- Joins an upright post to a slotted base plate in a small handling unit.
- Datum: the post's centre on the base's surface; x to the right, y to the back.
- The post is 60 (x) x 30 (y), with M6 threads 20 deep in its end at x ±15, y 0.
- Base slots for M6 nuts run along x, 40 mm apart; one lies at y +15. The user must be able to set the post anywhere across the base.
- Worst load: 99 N upward on the post's arm, at x -245, y -42.5.
- A round piece, 30 mm across, stands on the plate with its centre at x -95, y -42.5. That centre must be at least 5 mm inside the edge.
- Indoor use, 200 a year.

The load tries to lift the left front of the plate, so the plate runs mostly to the left: x -116 to 34, y -49 to 47. It is milled from 6061 flat bar, 8 mm thick.

The post's screws come from below in countersinks, so the plate lies flat on the base. Two cross slots at x -79 and -39 take the clamp screws. Their 52 mm of travel is longer than the 40 mm slot pitch, so a base slot always lies under them.

Moments about the back edge put 99 x 89.5 / 32 = 277 N on the two screws, about 190 N of it on the left one. At the weaker section, through the right slot, 37 mm of width remains: 190 x 40 / 399 = 19 MPa, which is low.

The piece's centre is 6.5 mm inside the front edge, but the piece overhangs by 8.5 mm. Of four spare 6.6 mm holes, the front pair lies over the next base slot and can take more screws.

CAD program (CadQuery, mm):

```python
"""Foot plate."""

import cadquery as cq

CLEARANCE = {2.5: 2.9, 3: 3.4, 4: 4.5, 5: 5.5, 6: 6.6}
COUNTERSINK = {4: 9.2, 6: 13.7}
COLUMN_D = 30
CELLS = (-COLUMN_D / 2, COLUMN_D / 2)
FOOT_X, FOOT_Y, FOOT_T = (-116, 34), (-49, 47), 8
FOOT_SLOTS, FOOT_SLOT_Y, FOOT_SLOT_W = (-79, -39), (-28, 24), 6.6
FOOT_SPARES = [(x, y) for x in (-10, 10) for y in (-25, 25)]
FOOT_SCREWS = [(x, 0) for x in CELLS]


result = (
    cq.Workplane("XY")
    .box(FOOT_X[1] - FOOT_X[0], FOOT_Y[1] - FOOT_Y[0], FOOT_T, centered=False)
    .translate((FOOT_X[0], FOOT_Y[0], 0))
    .faces(">Z")
    .workplane(origin=(0, 0, FOOT_T))
    .pushPoints([(x, sum(FOOT_SLOT_Y) / 2) for x in FOOT_SLOTS])
    .slot2D(FOOT_SLOT_Y[1] - FOOT_SLOT_Y[0] + FOOT_SLOT_W, FOOT_SLOT_W, 90)
    .cutThruAll()
    .faces(">Z")
    .workplane(origin=(0, 0, FOOT_T))
    .pushPoints(FOOT_SPARES)
    .hole(CLEARANCE[6])
    .faces("<Z")
    .workplane(origin=(0, 0, 0))
    .pushPoints(FOOT_SCREWS)
    .cskHole(CLEARANCE[6], COUNTERSINK[6], 90)
)
```
